- The spoked middle of a motorcycle's rear wheel. Its outer face is the bike's open side, so looks count.
- Datum: the axle flange's face; plus is outward.
- Axle: 49.95 mm spigot up to 12, then a 20 mm nose up to 26; five M10 threads and, midway between them, five 12 mm pins standing out 12 mm, on an 82.55 mm circle. The bolts have 20 mm washers.
- Hub cap: 106 mm across, its back at 31; it hides the bolts.
- Rim: two formed halves lie behind the back face at 0. The outer one wraps around the edge, 425 mm inside, with a 4 mm bend. 36 M5 screws come from behind on a 408.2 mm circle, with three 5 mm dowels spaced evenly midway between screws.
- 9 kN from a pothole and 1,000 N m of drive.
- 60 a year, outdoors in all weather.

Everything that fastens the rim comes from behind, so no rim screw shows on the face. I mill the centre from 6061-T6 plate, 36 mm thick, and polish it.

The outside is 424 mm, which leaves 0.5 mm to the rim all round. The 4 mm chamfer on the back edge clears the rim's bend; with 3 mm, its inner corner would overlap the bend by 0.03 mm. A ring 13 mm wide carries the 36 M5 threads, 14 mm deep, and the pressed dowels.

Three large windows leave three spokes, about 56 mm wide at the waist. A long slit splits each into two 20 mm ribs, and a smaller opening pierces its outer end. Corners are 5 mm or more, for the cutter.

The hub bolts sit in pockets under the cap's recess with 18 mm of metal below their washers. Five at 40 kN hold 1,650 N m by friction. The pins enter 12.2 mm holes as a backup. They won't enter the 10.5 mm bolt holes, so the wheel finds its right position.

The part in CadQuery (millimetres):

```python
"""Wheel centre. Z points outward; the axle flange's face, the brief's datum, is at z = 4."""

from math import cos, radians, sin, tan
import cadquery as cq

PITCH = {4: 0.7, 5: 0.8, 6: 1, 8: 1.25, 10: 1.5, 12: 1.75}
CLEAR = {4: 4.5, 5: 5.5, 6: 6.6, 8: 9, 10: 10.5, 12: 13}
TAPPED = {"rim": 14, "cap": 15, "disc": 17, "pulley": 23, "flange": 10, "holder": 20, "caliper": 33, "pin": 16, "joint": 29, "lug": 25, "clip": 10}  # thread depths
RIM_BORE_R = 199
WELL_R = 212.5
RIM_T = 4
RIM_BEND = 4
RIM_SCREWS, RIM_SCREW_R = 36, 204.1
RIM_PIN_L = 20
RIM_PIN_SEAT = 4.98
WHEEL_FACE, WHEEL_R, BEVEL, CORNER = 40, WELL_R - 0.5, 2, 5
WHEEL_WINDOW = (74, RIM_BORE_R, 270, 20)  # inner radius, outer radius, sweep of the spoke's flank, corner
RIB, SLIT_FROM, SLIT_TO = 20, 68, 154
TIP_WINDOW = [(168, -6.5), (197, -15), (197, 15), (168, 6.5)]
RECESS_D = 107
RECESS = 5
RECESS_BEVEL = 4
BOLTS, BOLT_R, BOLT_SINK_D, BOLT_SINK = 5, 82.55 / 2, 20.5, 13  # 5 x 3.25 in bolt circle
DOWEL_HOLE = 12.2
DOWEL_DEPTH = 13
AXLE_D = 50


def polar(r, angle):
    return r * cos(radians(angle)), r * sin(radians(angle))


def circle_of(r, count, start=0):
    return [polar(r, start + 360 * k / count) for k in range(count)]


def drilled(d, depth):
    """The room of a blind hole above z = 0, with the drill's point."""
    point = d / 2 / tan(radians(70))
    return (
        cq.Workplane("XZ")
        .polyline([(0, 0), (d / 2, 0), (d / 2, depth), (0, depth + point)])
        .close()
        .revolve(360, (0, 0), (0, 1))
    )


def tapped(m, depth):
    """The room of a blind thread, drilled three pitches deeper."""
    pitch = PITCH[m]
    thread = cq.Workplane("XY").circle(m / 2).extrude(depth)
    return thread.union(drilled(round(m - pitch, 1), depth + 3 * pitch))


def spots(room, points, z):
    """The same room at each of the points, at height z."""
    shape = room.val()
    return (
        cq.Workplane("XY", origin=(0, 0, z))
        .pushPoints(points)
        .eachpoint(lambda loc: shape.moved(loc), useLocalCoordinates=True)
    )


def window(r_in, r_out, sweep, corner):
    """One of three openings that leave three waisted spokes."""
    return (
        cq.Workplane("XY")
        .moveTo(r_in + sweep, 0)
        .circle(sweep)
        .extrude(WHEEL_FACE)
        .intersect(cq.Workplane("XY").circle(r_out).extrude(WHEEL_FACE))
        .edges("|Z")
        .filter(lambda e: abs(e.Center().y) > 1)
        .fillet(corner)
    )


def slit(window, rib, r_from, r_to):
    """The long opening in each spoke, a rib's width from the windows."""
    r_in, _, sweep, _ = window
    flanks = (
        cq.Workplane("XY")
        .pushPoints([polar(r_in + sweep, 60), polar(r_in + sweep, -60)])
        .circle(sweep + rib)
        .extrude(WHEEL_FACE)
    )
    return (
        cq.Workplane("XY")
        .polyline([(0, 0), (r_to, -r_to), (r_to, r_to)])
        .close()
        .extrude(WHEEL_FACE)
        .cut(cq.Workplane("XY").circle(r_from).extrude(WHEEL_FACE))
        .cut(flanks)
        .edges("|Z")
        .filter(lambda e: abs(e.Center().y) > 1)
        .fillet(CORNER)
    )


DOWELS = circle_of(BOLT_R, BOLTS, 180 / BOLTS)
RIM_HOLES, RIM_PINS = circle_of(RIM_SCREW_R, RIM_SCREWS, 180 / RIM_SCREWS), circle_of(RIM_SCREW_R, 3)

wheel = (
    cq.Workplane("XY", origin=(0, 0, RIM_T))
    .circle(WHEEL_R)
    .extrude(WHEEL_FACE - RIM_T)
    .faces("<Z")
    .edges()
    .chamfer(RIM_BEND)  # clears the rim's bend
)

# Openings between the spokes and in them, one spoke upright
opening = window(*WHEEL_WINDOW)
long_slit = slit(WHEEL_WINDOW, RIB, SLIT_FROM, SLIT_TO)
tip = cq.Workplane("XY").polyline(TIP_WINDOW).close().extrude(WHEEL_FACE).edges("|Z").fillet(CORNER)
for angle in (30, 150, 270):
    wheel = wheel.cut(opening.rotate((0, 0, 0), (0, 0, 1), angle))
for angle in (90, 210, 330):
    wheel = wheel.cut(long_slit.rotate((0, 0, 0), (0, 0, 1), angle))
    wheel = wheel.cut(tip.rotate((0, 0, 0), (0, 0, 1), angle))
wheel = wheel.faces(">Z").edges().chamfer(BEVEL)

# Seat for a hub cap and five sunk bolts
cap_seat = (
    cq.Workplane("XZ")
    .polyline([
        (0, WHEEL_FACE - RECESS),
        (RECESS_D / 2, WHEEL_FACE - RECESS),
        (RECESS_D / 2, WHEEL_FACE - RECESS_BEVEL),
        (RECESS_D / 2 + RECESS_BEVEL, WHEEL_FACE),
        (0, WHEEL_FACE),
    ])
    .close()
    .revolve(360, (0, 0), (0, 1))
)
bolt_sinks = (
    cq.Workplane("XY", origin=(0, 0, WHEEL_FACE - RECESS))
    .polarArray(BOLT_R, 0, 360, BOLTS)
    .circle(BOLT_SINK_D / 2)
    .extrude(-BOLT_SINK)
)
bolt_holes = (
    cq.Workplane("XY")
    .polarArray(BOLT_R, 0, 360, BOLTS)
    .circle(CLEAR[10] / 2)
    .extrude(WHEEL_FACE - RECESS)
)
axle = cq.Workplane("XY").circle(AXLE_D / 2).extrude(WHEEL_FACE)
wheel = wheel.cut(cap_seat).cut(bolt_sinks).cut(bolt_holes).cut(axle)

# Blind holes in the rim side
wheel = (
    wheel
    .cut(spots(tapped(5, TAPPED["rim"]), RIM_HOLES, RIM_T))
    .cut(spots(drilled(RIM_PIN_SEAT, RIM_PIN_L - RIM_T), RIM_PINS, RIM_T))
    .cut(spots(drilled(DOWEL_HOLE, DOWEL_DEPTH), DOWELS, RIM_T))
)

result = wheel
```
